Needed: the bulging middle piece of a desk lamp's column, 3,000 a year. Datum: its lower seating face.

- It stands on a collar with a face 31.6 mm across and a socket 20 mm in diameter and 8.5 mm deep, which has to centre it.
- At 55 mm it carries a cap. The cap's spigot, 19.9 mm in diameter and 8 mm long, points down and must be centred too.
- An M10 tube passes through on the axis and presses the pieces together with 3,000 N.
- When someone leans on the lamp, the column sees 11 N m of bending.
- The lamp is carried about, so needless mass is unwelcome.
- It is the most visible part of the stand: a full, rounded belly in old brass, which can be polished without another metal showing.

A belly of 57 mm below a neck of under 28 mm would waste much of a solid bar, and the finished piece would be heavy. At this volume a pattern and a core box are worthwhile, so it is cast hollow in CC754S brass.

The core follows the outside and leaves a wall of about 6 mm round the belly, which lets the metal cool evenly. It narrows to 15 mm at both ends, where its prints hold it in the mould. The same opening clears the M10 tube.

Both ends are then turned, since they carry the clamping force and set the column straight. Below is a spigot of 19.9 mm by 8 mm, 0.1 mm under its socket. Above is a 20 mm socket 8.5 mm deep, so that the faces meet before the cap's spigot bottoms. At the top about 3.8 mm of wall is left round the socket.

CAD program (CadQuery, mm):

```python
"""Baluster."""

import cadquery as cq

CHAMFER = 0.5  # on the spigot's end and the socket's mouth
BALUSTER_H = 55
SPIGOT_D, SPIGOT_H, SPIGOT_PLAY, SOCKET_H = 20, 8, 0.1, 8.5
BALUSTER = [(16.2, 0), (16.8, 2.5, 1.8), (27.2, 9.8, 19), (28.7, 14.5, 8), (26.6, 19.9, 8), (13.8, BALUSTER_H, -50)]
CORE_D = 15
CORE = [(CORE_D / 2, 5), (22.5, 12), (22, 16.5, 4), (CORE_D / 2, 47, -50)]


def section(points):
    """The half section inside a profile, upright."""
    sketch = cq.Workplane("XZ").moveTo(*points[0])
    for x, z, *radius in points[1:]:
        if radius:
            sketch = sketch.radiusArc((x, z), -radius[0])
        else:
            sketch = sketch.lineTo(x, z)
    return sketch.close()


def turned(points):
    """The solid of a profile turned about the z axis."""
    return section(points).revolve(360, (0, 0, 0), (0, 1, 0))


def socket(d, depth):
    """A bored seat with a chamfered mouth, from z = 0 down."""
    return turned([(0, 0), (0, -depth), (d / 2, -depth), (d / 2, -CHAMFER), (d / 2 + CHAMFER, 0)])


def spigot():
    r = (SPIGOT_D - SPIGOT_PLAY) / 2
    return [(0, -SPIGOT_H), (r - CHAMFER, -SPIGOT_H), (r, CHAMFER - SPIGOT_H), (r, 0)]


def baluster_core():
    """The hollow in the baluster."""
    low, high = -SPIGOT_H, BALUSTER_H
    return turned([(0, low), (CORE_D / 2, low), *CORE, (CORE_D / 2, high), (0, high)])


baluster = (
    turned([*spigot(), *BALUSTER, (0, BALUSTER_H)])
    .cut(baluster_core())
    .cut(socket(SPIGOT_D, SOCKET_H).translate((0, 0, BALUSTER_H)))
)

result = baluster
```
